The steering stem of a walk-behind machine is held at its foot; this arm holds the top and ties it to the tiller column.

Take the steering axis, at the underside of the stem's end cap, as datum. A 45 mm collar runs down the axis from the cap. The cap tightens the bearings through that collar, so the arm must guide the collar sideways but let it slide freely up and down. The cap is 50 mm across and may not touch the arm.

The column is a 60 mm square steel tube whose front face stands 145 mm behind the axis and runs well above and below. Two side sheets, 60 mm apart, will flank the arm. The bearing housing, 90 mm across, ends 67 mm below the datum.

Drive and steering forces put up to 2 kN on the collar in any horizontal direction. One per machine, 60 a year, indoors.

A flat plate is enough, because every load lies in its own plane. It is laser cut from 12 mm S355, 60 wide to match the column and the side sheets, with a round end of 30 mm radius about the stem. The square end butts against the column and is welded.

A side load of 2 kN at 145 mm gives 290 Nm at the column. Over 12 x 60² / 6 = 7200 mm³ that is 40 MPa. Beside the hole, 7.5 mm of plate remains on each side, which sees 2000 / 180 mm² = 11 MPa.

The hole is 45.05 mm, a close sliding fit, so the cap's force goes down the collar and not into the arm. It is bored after welding; cut to size beforehand, it would be pulled off the stem's axis as the weld shrinks. The plate sits 3 mm below the cap.

CAD program (build123d, mm):

```python
"""Tiller arm. The origin is on the steering axis at the arm's underside, 15 mm below the underside of the end cap; Z is up, and the column lies toward -X."""

import math
from build123d import *

PIN_FIT = 0.05
STEER_SEAL = (45, 62, 7)
ARM_T = 12
COLUMN = 60
COLUMN_X = -175
COLUMN_FRONT = COLUMN_X + COLUMN / 2
UP = (0, 0, 1)


def polar(r, angle, about=(0, 0)):
    return about[0] + r * math.cos(math.radians(angle)), about[1] + r * math.sin(math.radians(angle))


def bearing_of(a, b):
    return math.degrees(math.atan2(b[1] - a[1], b[0] - a[0]))


def belt(*wheels, datum=(0, 0)):
    """The outline of a belt laid anticlockwise round circles (x, y, r): r left off is a corner, a negative r is hollow."""
    wheels = [(w[0] - datum[0], w[1] - datum[1], w[2] if len(w) > 2 else 0) for w in wheels]
    normals = [bearing_of(a, b) - math.degrees(math.acos((a[2] - b[2]) / math.dist(a[:2], b[:2]))) for a, b in zip(wheels, wheels[1:] + wheels[:1])]
    with BuildSketch() as sketch:
        with BuildLine():
            for k, (wheel, after) in enumerate(zip(wheels, wheels[1:] + wheels[:1])):
                r, came, goes = wheel[2], normals[k - 1], normals[k]
                if r:
                    wrap = (goes - came) % 360 if r > 0 else -((came - goes) % 360)
                    ThreePointArc(*(polar(r, came + wrap * f, wheel) for f in (0, 0.5, 1)))
                Line(polar(r, goes, wheel), polar(after[2], goes, after))
        make_face()
    return sketch.sketch


def holes(d, *points, datum=(0, 0)):
    """Holes right through, along Z."""
    with Locations(*[(p[0] - datum[0], p[1] - datum[1]) for p in points]):
        Hole(d / 2)


with BuildPart() as p:
    extrude(belt((COLUMN_FRONT, COLUMN / 2), (COLUMN_FRONT, -COLUMN / 2), (0, 0, COLUMN / 2)), ARM_T, dir=UP)
    holes(STEER_SEAL[0] + PIN_FIT, (0, 0))

result = p.part
```
